Four posts hold a desktop robot's upper circuit board 35 mm above its lower one, and they stay in plain view. Measured from the lower board's top face, an M3 screw enters each post by 5.9 mm from below, and another by 6.4 mm from above, at 35 mm; both are tightened by hand tools while the post is held in the fingers. Each post carries 25 N downward from a hand on the robot and, when the robot falls on its back, up to 31 N sideways at its upper end; the robot lives indoors, and 800 posts are needed a year.

The sideways load sizes the post. Treated as a cantilever, it is weakest where the waist begins, 7.5 mm from the lower end, with the thread's bore still inside: 31 × 27.5 / 9.2 mm³ = 93 MPa. That rules out a plain plastic post but is a third of the yield of 6061-T6 aluminium.

The post is round, so it is turned from bar, with each end drilled and tapped close to the collet before the waist is cut. Threads 7.5 mm deep take both screws without bottoming.

The ends are 6 mm across, to seat squarely on the boards. They carry a diamond knurl 0.15 mm deep, which gives the fingers a grip against the screw's torque. Between them the post tapers to a 4.8 mm waist. Both ends are alike, so it cannot be fitted upside down.

The model, in FreeCAD:

```python
"""Standoff. Both ends are tapped M3."""

import FreeCAD as App
import Part
from FreeCAD import Vector

LEAD_IN = 0.3
POST_L, POST_D, POST_WAIST_D, KNURL_L, POST_TAPER = 35, 6, 4.8, 6, 1.5
KNURLS, KNURL_DEPTH, KNURL_W, KNURL_TWIST = 16, 0.15, 0.4, 56  # diamond knurl: grooves of each hand, and their turn over its length
POST_THREAD_L, POST_DRILL_L = 7.5, 9.5

ORIGIN, Z = Vector(0, 0, 0), Vector(0, 0, 1)


def turned(points):
    """A section of (radius, z) points, revolved about z."""
    corners = [Vector(x, 0, z) for x, z in points]
    return Part.Face(Part.makePolygon(corners + corners[:1])).revolve(ORIGIN, Z, 360)


def twisted(profile, height, angle):
    """A closed wire in the XY plane, swept up z while it turns about z."""
    spine = Part.Wire(Part.makeLine(ORIGIN, Vector(0, 0, height)))
    helix = Part.Wire(Part.makeHelix(360 / abs(angle) * height, height, POST_D / 2, 0, angle < 0).Edges)
    sweep = Part.BRepOffsetAPI.MakePipeShell(spine)
    sweep.setAuxiliarySpine(helix, True, False)
    sweep.add(profile)
    sweep.build()
    sweep.makeSolid()
    return sweep.shape()


r, waist, point = POST_D / 2, POST_WAIST_D / 2, POST_DRILL_L + 0.75
end = [(0, point), (2.5 / 2, POST_DRILL_L), (2.5 / 2, POST_THREAD_L), (3 / 2, POST_THREAD_L), (3 / 2, 0), (r - LEAD_IN, 0), (r, LEAD_IN), (r, KNURL_L), (waist, KNURL_L + POST_TAPER)]
groove = Part.makePolygon([
    Vector(r - KNURL_DEPTH, 0, 0),
    Vector(r + KNURL_DEPTH, -KNURL_W, 0),
    Vector(r + KNURL_DEPTH, KNURL_W, 0),
    Vector(r - KNURL_DEPTH, 0, 0),
])
post = turned([*end, (waist, POST_L / 2), (0, POST_L / 2)])
for hand in (1, -1):
    cutter = twisted(groove, KNURL_L + POST_TAPER / 2, hand * KNURL_TWIST)
    post = post.cut([cutter.rotated(ORIGIN, Z, hand * 90 / KNURLS + i * 360 / KNURLS) for i in range(KNURLS)])
post = post.fuse(post.mirror(Vector(0, 0, POST_L / 2), Z)).removeSplitter()

result = post
Part.show(result)
```
